- Spacer that sets the height of a cooling-spray head on its body.
- Datum: the body's shoulder, 62 mm across.
- Above the shoulder, the body has a 38 mm neck, 14 mm high, and then an M36 × 2 thread.
- The head screws down on that thread. Its lower face, also 62 mm across, must stop 18 mm above the shoulder.
- Both neighbours are anodised aluminium with 1 mm edge chamfers.
- Tightening torque is about 60 N m. Water pressure pulls the head away from the ring.
- Outdoors, wet and hot; 100 a year.

The head needs a firm stop, so this is a plain ring, 18 mm high, with square end faces. Its 38.3 mm bore slides over the neck, which centres it.

Sixty newton metres on an M36 thread press with roughly 60 / (0.2 × 0.036) = 8.3 kN. The faces meet over π/4 × (60² − 38.3²) = 1,675 mm², which makes 5 MPa. Any metal would do. Aluminium 6061 matches its neighbours, so there is no galvanic couple in the wet joint.

It is turned from tube and parted off, which wastes little metal. The outside is 68 mm, 3 mm proud of the neighbours all round, and both outer edges have 1.5 mm chamfers. The ring doesn't seal; it only sets the height.

CAD program (OpenSCAD, mm):

```openscad
// Spray ring. The body's shoulder, on which it stands, lies at z = 186.

$fn = 128;

bore = 38.3;      // inner diameter
diameter = 68;    // outer diameter
bottom = 186;
top = 204;
chamfer = 1.5;    // on both outer edges

rotate_extrude()
    polygon([
        [bore / 2, bottom],
        [diameter / 2 - chamfer, bottom],
        [diameter / 2, bottom + chamfer],
        [diameter / 2, top - chamfer],
        [diameter / 2 - chamfer, top],
        [bore / 2, top]
    ]);
```
